Where the supply cables of our camera track climb from the tray's floor into the cable chain, they need a cover against feet and dropped tools. One per rig, ten a year, indoors.

Datum: outer face of the tray's side wall, and the tray's underside. The wall is 3 mm thick and ends at height 70. It has two M5 nuts, 350 mm apart at height 52, reached from outside. Cover at least 220 mm to each side of the midpoint between them.

The cables fill the tray to height 65 and to 135 mm inward of the datum. From 205 mm inward a moving chain passes, so stay within 195. Inductive switches pass outside: keep lid and screw heads within 11 mm of the wall. Free height is 90. The lid must come off for cable work.

Only one wall is available, because the moving chain runs along the other side. The lid therefore hangs from two M5 screws and reaches over the cables as a shelf.

It is 2 mm galvanised sheet, laser-cut and folded three-sided, 480 long. The skirt lies flat on the wall's outside. With a 5 mm screw head it stands out 7 mm, clear of the switches. The top's underside is at 73, which leaves 8 mm over the cables and 3 over the wall's edge.

The shelf ends about 185 mm inward, past the cables and some 20 short of the moving chain. Its free edge is folded down 71 mm; that props the shelf on the tray's floor and turns the cut edge away from hands. Galvanised sheet needs no painting afterwards.

Without that prop, the lid would not bear a foot. 800 N on the free edge, 184 mm from the skirt, is 147 N m; on a section of 480 x 2²/6 = 320 mm³ that makes 460 MPa, far beyond the yield point of this soft sheet, and the shelf would fold down onto the cables. So the edge ends 1 mm above the tray's 3 mm floor and lands on it under load, past the earth lead that lies there out to 172. The same foot in mid-shelf then gives 800 x 184/4 = 37 N m, or 115 MPa, which the sheet bears, and makes the top sag about 2 mm of the 8. To lift this deep lid off, run the carriage clear first.

The model, in CadQuery:

```python
"""Feed lid. z = 0 is the tray's underside, and y = 0 lies midway between the two nuts. +x points inward; the outer face of the tray's side wall lies at x = -153.5."""

import cadquery as cq

CLEAR = {3: 3.4, 4: 4.5, 5: 5.5, 6: 6.6, 8: 9, 9.525: 10.5, 10: 11, 12: 13.5, 16: 17.5, 20: 22, 24: 26}

TRAY_T = 3
TRAY_LEFT = -152
TRAY_H = 70
TRAY_WALL_Z, TRAY_WALL_PITCH = 52, 350
COVER_T = 2
COVER_SKIRT = 38
COVER_X = TRAY_LEFT - (TRAY_T + COVER_T) / 2
COVER_WALL = cq.Plane(origin=(COVER_X - COVER_T / 2, 0, TRAY_WALL_Z), xDir=(0, 1, 0), normal=(-1, 0, 0))
LENGTH = 480

# outer faces of the sheet
left = COVER_X - COVER_T / 2
right = 30 + COVER_T / 2
top = TRAY_H + 4 + COVER_T / 2
foot = TRAY_T + 1  # under a foot, its free edge lands on the tray's floor

# corner radii of the bends
inner = COVER_T
outer = inner + COVER_T

lid = (
    cq.Workplane("XZ", origin=(0, LENGTH / 2, 0))
    .moveTo(left, COVER_SKIRT)
    .lineTo(left, top - outer)
    .tangentArcPoint((left + outer, top), relative=False)
    .lineTo(right - outer, top)
    .tangentArcPoint((right, top - outer), relative=False)
    .lineTo(right, foot)
    .lineTo(right - COVER_T, foot)
    .lineTo(right - COVER_T, top - outer)
    .tangentArcPoint((right - outer, top - COVER_T), relative=False)
    .lineTo(left + outer, top - COVER_T)
    .tangentArcPoint((left + COVER_T, top - outer), relative=False)
    .lineTo(left + COVER_T, COVER_SKIRT)
    .close()
    .extrude(LENGTH)
)

# screw holes in the outer skirt only
holes = (
    cq.Workplane(COVER_WALL)
    .pushPoints([(-TRAY_WALL_PITCH / 2, 0), (TRAY_WALL_PITCH / 2, 0)])
    .circle(CLEAR[5] / 2)
    .extrude(-COVER_T)
)

result = lid.cut(holes)
```
